- Holds six motor controllers on the rear bulkhead of an electric aircraft, fins facing aft into the air.
- Datum: the bulkhead's middle, at the controllers' mid-height.
- Frame: a 38.1 mm tube below, its top 133 mm under the datum; a 34.9 mm tube above, its underside 102.5 mm over it. Both are weldable aluminium. The legs' inner faces are at ±523 mm.
- Controllers: 130 wide, 180 high, 1.1 kg each, centred at ±125, ±275 and ±425 mm. Each has four M5 threads on 100 × 150 mm.
- Through the plate, on each controller's centre line: a 26 mm power inlet 11 mm below the datum, and two 14 mm sockets 36 and 62 mm above it.
- The cases must be electrically bonded to the frame.
- Landings at 2.5 g; showers. Five a year.

Six cases of 1.1 kg at 2.5 g pull with only 160 N, so one flat sheet of 1.9 mm does. It fills the height between the two tubes, 235 mm, with 0.1 mm of root gap at each edge, and is welded along both. That supports every controller above and below without brackets.

It is 1,010 mm wide. The outer cases end 15 mm inside its edges, and 18 mm stays free to each leg.

All openings come from the same laser cut: 24 screw holes of 5.5 mm, six of 28 mm for the inlets and twelve of 16 mm for the sockets. The plugs have 1 mm all round, so the screws locate the cases. I cut no lightening window, as the controllers take up most of the sheet.

5052 welds well to the tubes. The plate is painted after welding. Paint insulates, so the cables' screens bond the cases to the frame.

The model, in FreeCAD:

```python
"""Rear controller plate, drawn lying flat: x runs across the aircraft, y up from the controllers' mid-height, z aft."""

import FreeCAD as App
import Part
from FreeCAD import Vector

FLOOR_TUBE = (38.1, 2)
RAIL_D = 34.925
SEAM = 0.1  # root gap beside welded plates
SKIN_T = 1.9
M5_HOLE = 5.5
SIDES = [-1, 1]
FLOOR_Z = 318
CROSS_RAIL_Z = 590
CONTROLLER_HOLES = (100, 150)
CONTROLLER_Z = 470
INLET_D = 26
INLET_Z = -11
CONTROLLER_PLATE_HALF = 505
BUS_SOCKET_D = 14
BUS_SOCKET_Z = (62, 36)
CONTROLLER_Y = [-425, -275, -125, 125, 275, 425]


def grid(length, width, at=(0, 0)):
    return [(at[0] + i * length / 2, at[1] + j * width / 2) for i in SIDES for j in SIDES]


def plate(length, width, thickness, radius, at=(0, 0), holes=()):
    """A flat piece on z = 0; holes are (diameter, places)."""
    part = Part.makeBox(length, width, thickness, Vector(at[0] - length / 2, at[1] - width / 2, 0))
    corners = [e for e in part.Edges if e.BoundBox.ZLength > thickness / 2]
    part = part.makeFillet(radius, corners)
    cutters = [Part.makeCylinder(d / 2, thickness + 2, Vector(x, y, -1)) for d, places in holes for x, y in places]
    return part.cut(Part.makeCompound(cutters))


low, high = FLOOR_Z + FLOOR_TUBE[0] / 2 + SEAM - CONTROLLER_Z, CROSS_RAIL_Z - RAIL_D / 2 - SEAM - CONTROLLER_Z
holes = [(M5_HOLE, [p for y in CONTROLLER_Y for p in grid(*CONTROLLER_HOLES, (y, 0))]),
         (INLET_D + 2, [(y, INLET_Z) for y in CONTROLLER_Y]),
         (BUS_SOCKET_D + 2, [(y, z) for y in CONTROLLER_Y for z in BUS_SOCKET_Z])]

result = plate(2 * CONTROLLER_PLATE_HALF, high - low, SKIN_T, 8, (0, (low + high) / 2), holes)
Part.show(result)
```
